Four implements fold out of a pocket tool's handle on a common pivot. Without something still between them, opening one drags out the next.

Datum: pivot axis, x along the stowed implements, y toward the handle's back.
- Pivot: 4.9 mm.
- The stack fills 13 mm: 8.2 mm of implements, a 0.8 mm wave washer pressing with 30 N, and five of these pieces.
- A leaf spring lies over the pivot. Its underside is at y = 5 from x = 15.6 forward; from there back it slopes up to its end, 2.3 mm behind the pivot. The slope varies from 2.7° to 6° as implements turn.
- The piece must not turn either way, nor hinder the leaf.
- Open edge of the handle at y = -7.6.
- Water and light oil.
- 500,000 a year.

The thickness follows from the stack: (13 - 8.2 - 0.8) / 5 = 0.8 mm. That is a stock strip size, so the piece can be blanked from 304 and tumbled, with no work on its faces. The drag on it is small, and it needs no hardening.

The leaf is the only fixed piece that lies across all five spacers, so it has to stop them in both directions. A tab stands 0.1 mm behind the leaf's end and blocks one way. An arm reaches forward to x = 12.5 with its top at y = 5, under the leaf, and blocks the other. At the leaf's lowest slope the arm still has more than 0.1 mm of air, so it never carries the spring.

Round the 5 mm hole the body reaches 5.2 mm from the axis, inside the handle's edge. All outer corners are rounded for the die.

The model, in CadQuery:

```python
"""Spacer."""

import math

import cadquery as cq

BORE = 5
LEAF_Y = 5
LEAF_SLOPE = 6
LEAF_TAIL = 3
SPACER_T, SPACER_R, SPACER_PLAY = 0.8, 5.2, 0.1
SPACER_ARM = [(SPACER_R, 2, 1.5), (12.5, LEAF_Y - 2.2, 1), (12.5, LEAF_Y, 1), (10.5, LEAF_Y, 1), (6, 4.3, 4)]
SPACER_TAB = [(-LEAF_TAIL - SPACER_PLAY, 4.9, 0.5), (-LEAF_TAIL - SPACER_PLAY, 7.3, 0.4), (-4.8, 6.9, 1)]  # along the leaf's tail


def on_leaf(x, y):
    """From axes that lie along the sloping tail of the leaf."""
    a = math.radians(-LEAF_SLOPE)
    return x * math.cos(a) - y * math.sin(a), x * math.sin(a) + y * math.cos(a)


def spacer_outline():
    """Its tab stands behind the leaf's end and its arm under the leaf, so that it passes no drag from one implement to the next."""
    tab = [(*on_leaf(x, y), r) for x, y, r in SPACER_TAB]
    return [(-SPACER_R, 3, 4), (-SPACER_R, -SPACER_R, 5), (SPACER_R, -SPACER_R, 5), *SPACER_ARM, *tab]


corners = spacer_outline()
spacer = cq.Workplane("XY").polyline([c[:2] for c in corners]).close().extrude(SPACER_T / 2, both=True)
for x, y, r in corners:
    spacer = spacer.edges("|Z").edges(cq.selectors.NearestToPointSelector((x, y, 0))).fillet(r)

spacer = spacer.faces(">Z").workplane(origin=(0, 0, 0)).hole(BORE)

result = spacer
```
